This part joins a guide rail and a gear rack to the side of a welded runner, a 100 x 100 x 4.5 mm tube. Datum: the rail's front end, on its centreline; heights are upward.

The rail is 1440 mm long and 23 mm wide, with M6 screws every 120 mm from 60. The rack lies above it. Its pitch line is at +70.5, its back 26 mm below that, and its M8 screws are at +55.5, at 108, 358, 608 and 858 mm. The tube spans heights -40 to +60 and lengths -10 to 1460.

The runner's weight rests on the rail, up to 4.5 kN over one 84 mm block. The rack pushes with 2.5 kN. Rail and rack must run parallel. Through both tube and part, a key must reach screws at 1012.5 and 1047.5 mm, heights ±17.5. Yearly need: 160.

A 4.5 mm tube wall is neither flat enough for a rail nor thick enough for its threads. So a 100 mm wide flat bar of S235 is welded along the runner and machined there, once the welding distortion is in it.

The mill leaves 12 mm under rail and rack, and between them a rib 3 mm high, from +11.5 to +44.5. The rib's lower edge rests on the rail and its upper edge backs the rack. Both edges are cut in one set-up, so the two run parallel. The runner's weight then goes through the shoulder and not through screw friction: 4500 N / (84 x 3 mm) = 18 MPa. The two upper key holes leave only 0.5 mm of the rib beside the rail. With their 2 x 11 mm counted as lost, a block that stands there gives 4500 N / (62 x 3 mm) = 24 MPa, still little for S235.

The M6 and M8 threads go through the full 12 mm. Four 11 mm holes let the key through; they just miss the rail's edges. The seats are masked when the runner is painted.

CAD program (CadQuery, mm):

```python
"""Fork rail pad. Its seat lies on x = 0, and its origin at the rail's front end, 15 above the rail's centreline."""

import math
import cadquery as cq

SKIM = 2  # how deep the seats under the lift beams are milled; this part's own are FORK_PAD_RIB deep


def corners(u, v):
    """Four spots at plus and minus u and v."""
    return [(a * u, b * v) for a in (-1, 1) for b in (-1, 1)]


FORK_DROP = 430
GUIDE_25 = dict(width=23, height=22, seat=13, screw=6, sink=11, block=(48, 84, 40), skirt=5.5, holes=corners(17.5, 17.5), depth=10)
MODULE = 3
RACK_BACK = 26
RACK_HOLE_LINE = 15
TOOTH_PITCH = math.pi * MODULE
TOOL_TOP = 1530  # top of either tool frame when it is up
POST_PAD = (180, 140, 20)
FORK_TOP = TOOL_TOP - FORK_DROP
FRAME_Z = FORK_TOP + POST_PAD[2] + SKIM  # the lift beams' underside
FORK_RAIL_Y = -800
FORK_RAIL_Z = 1040
FORK_PAD, FORK_PAD_RIB, FORK_PAD_Z = (1440, 100, 12), 3, 1055
FORK_RAIL_SCREWS = range(60, FORK_PAD[0], 120)  # every second hole of the rail
FORK_BLOCK_YS = (-730, -230)
ACCESS, ACCESS_SPOTS = 11, [(v - FORK_BLOCK_YS[1], FORK_RAIL_Z + u) for u, v in GUIDE_25["holes"]]  # through runner and pad, to the screws of the other bank's inner block
FORK_PINION_TEETH, FORK_RACK_TEETH, FORK_RACK_SCREWS = 40, 94, range(70, 880, 250)
FORK_PINION_R = MODULE * FORK_PINION_TEETH / 2
SHAFT_Y = -720
BEARING_PAD = (50, 150, 12)
BEARING_RISE = 36.5
SHAFT_Z = FRAME_Z + BEARING_PAD[2] + BEARING_RISE
FORK_RACK_Y, FORK_RACK_Z = SHAFT_Y + (FORK_RACK_TEETH - 4) * TOOTH_PITCH, SHAFT_Z - FORK_PINION_R  # its tail, and its pitch line
FORK_RIB_ZS = (FORK_RAIL_Z + GUIDE_25["width"] / 2, FORK_RACK_Z - RACK_BACK)  # rail and rack bear on the pad's rib


def rounds(spots, d, start, end):
    """A pattern of cylinders along x, at (y, z) spots."""
    return cq.Workplane("YZ", origin=(start, 0, 0)).pushPoints(spots).circle(d / 2).extrude(end - start)


length, width, thick = FORK_PAD
rib_low, rib_high = [z - FORK_PAD_Z for z in FORK_RIB_ZS]

pad = cq.Workplane("XY").box(thick, length, width, centered=(False, False, True))
rib = (
    cq.Workplane("XY")
    .box(FORK_PAD_RIB, length, rib_high - rib_low, centered=False)
    .translate((-FORK_PAD_RIB, 0, rib_low))
)

result = (
    pad.union(rib)
    .cut(rounds([(y, FORK_RAIL_Z - FORK_PAD_Z) for y in FORK_RAIL_SCREWS], 6, 0, thick))
    .cut(rounds([(FORK_RACK_Y - y - FORK_RAIL_Y, FORK_RACK_Z - RACK_HOLE_LINE - FORK_PAD_Z) for y in FORK_RACK_SCREWS], 8, 0, thick))
    .cut(rounds([(y - FORK_RAIL_Y, z - FORK_PAD_Z) for y, z in ACCESS_SPOTS], ACCESS, -FORK_PAD_RIB, thick))
)
```
